- Closes a spring-driven circuit breaker: it turns with the camshaft and pushes down a rocker's roller.
- Datum: camshaft axis and the roller's mid-plane. The rocker pivots 54 mm behind and 72 mm below; its arm is 42 mm, its roller 28 mm in diameter and 10 mm wide.
- At rest the arm points forward, 35° up. It must swing 50° down.
- Seen with the operator on the right, the camshaft turns clockwise: 195° to charge, roller untouched, then 165° to close. After the full turn the roller must be free to return.
- Rubber buffers set the rest position and may sag by 1.7° of swing.
- Shaft 25 mm, with an 8 mm cross hole at +13 mm. A ratchet begins at −7.7 mm, another cam at +21 mm; a wall stands 74 mm behind.
- Load square to the rocker's arm about 100 N m / 42 mm = 2.4 kN, highest about 28° down, where the contacts meet; still to be tested.
- 10,000 operations; 1,500 a year.

Each part of the turn gets its own stretch of track. While the springs are charged, the roller faces a base circle of 36.8 mm radius. That leaves 0.9 mm of air with new buffers and about 0.3 mm with sagged ones, so the cam takes no blow when the breaker opens.

From 195° to 325° the track rises to 70 mm, 4 mm short of the rear wall. The rise is steady with a parabola at each end, so it joins base circle and dwell without a kink. After a 4° dwell the track drops straight to the base circle, and the breaker can open again.

The disc is 10 mm thick, as wide as the roller. Its 40 mm hub stands on one side only, since the ratchet leaves no room on the other, and holds the 8 mm cross pin.

Where the load is highest, the track pushes 31° off the roller's path, so the roller carries 2.4 kN / cos 31° = 2.8 kN and presses with 280 N on each millimetre of width. I chose 16MnCr5, case hardened 0.8 mm deep, with the bore ground afterwards. Disc and hub are milled in one piece from the solid; 1,500 a year need no die.

CAD program (OpenSCAD, mm):

```openscad
// Closing cam. Base circle while charging, a steady rise, a short dwell, then a drop that leaves the breaker free to trip.

$fn = 180;

ROOT_R = 1;
THROUGH = 800;
SHAFT_D = 25;
SWING = 50;
HUB_R = 20;
BLADE_T = 10;
CROSS_PIN = 8;
CAM = [230, 312];
CAM_X = -113;
CAM_HUB_W = 16;
CAM_ROLLER_D = 28;
ROCKER = [176, 240];
DRIVE_CRANK = [42, 35];
CHARGED = 195;
RISE_END = 325;
DROP_OFF = 329;
CAM_BLENDS = [10, 20];
RISE_START = CHARGED;
CAM_RELIEF = 2.5;  // in degrees of the rocker: the open breaker rests on its buffers, clear of the base circle

CAM_PIN_X = CAM_X + (BLADE_T + CAM_HUB_W) / 2;

function polar(centre, radius, angle) = centre + radius * [cos(angle), sin(angle)];

function heading(start, end) = atan2(end[1] - start[1], end[0] - start[0]);

// The swing of the rocker after the cam has turned so far from rest: steady, with a parabola at each end.
function cam_law(turn) =
    let (
        rise = RISE_END - RISE_START,
        first = CAM_BLENDS[0],
        last = CAM_BLENDS[1],
        run = min(max(turn - RISE_START, 0), rise),
        lag = (pow(first, 2) - pow(max(first - run, 0), 2)) / (2 * first)
            + pow(max(run - rise + last, 0), 2) / (2 * last)
    )
    (SWING + CAM_RELIEF) * (run - lag) / (rise - (first + last) / 2) - CAM_RELIEF;

// The roller's centre as the cam sees it.
function roller_on_cam(turn) =
    let (centre = polar(ROCKER, DRIVE_CRANK[0], DRIVE_CRANK[1] - cam_law(turn)))
    polar([0, 0], norm(centre - CAM), heading(CAM, centre) + turn);

function cam_point(turn) =
    polar(roller_on_cam(turn), CAM_ROLLER_D / 2,
          heading(roller_on_cam(turn - 0.01), roller_on_cam(turn + 0.01)) + 90);

module track() {
    base_r = norm(cam_point(0));
    tip_angle = heading([0, 0], cam_point(DROP_OFF));

    // The fillet between the drop and the base circle
    fillet_r = CAM_ROLLER_D / 4;
    fillet_angle = asin(fillet_r / (base_r + fillet_r));
    fillet_centre = polar([0, 0], base_r + fillet_r, tip_angle + fillet_angle);

    base_start = tip_angle + fillet_angle;
    base_end = heading([0, 0], cam_point(RISE_START));
    base_steps = 120;
    fillet_steps = 24;

    polygon(concat(
        // base circle
        [for (i = [1 : base_steps - 1])
            polar([0, 0], base_r, base_start + (base_end - base_start) * i / base_steps)],
        // rise and dwell, up to the tip
        [for (turn = [RISE_START : DROP_OFF]) cam_point(turn)],
        // drop
        [for (i = [0 : fillet_steps])
            polar(fillet_centre, fillet_r, tip_angle - 90 - (90 - fillet_angle) * i / fillet_steps)]
    ));
}

// Hub with a fillet at its root; it starts inside the blade.
module hub() {
    z0 = BLADE_T / 2;
    steps = 16;
    rotate_extrude()
        polygon(concat(
            [[0, 0], [HUB_R + ROOT_R, 0]],
            [for (i = [0 : steps])
                polar([HUB_R + ROOT_R, z0 + ROOT_R], ROOT_R, 270 - 90 * i / steps)],
            [[HUB_R, z0 + CAM_HUB_W], [0, z0 + CAM_HUB_W]]
        ));
}

module bore(diameter) {
    cylinder(d = diameter, h = 2 * THROUGH, center = true);
}

module cross_hole(diameter, z = 0, angle = 90) {
    translate([0, 0, z])
        rotate([0, 90, angle])
            cylinder(d = diameter, h = THROUGH, center = true);
}

difference() {
    union() {
        linear_extrude(height = BLADE_T, center = true)
            track();
        hub();
    }
    bore(SHAFT_D);
    cross_hole(CROSS_PIN, CAM_PIN_X - CAM_X, 0);
}
```
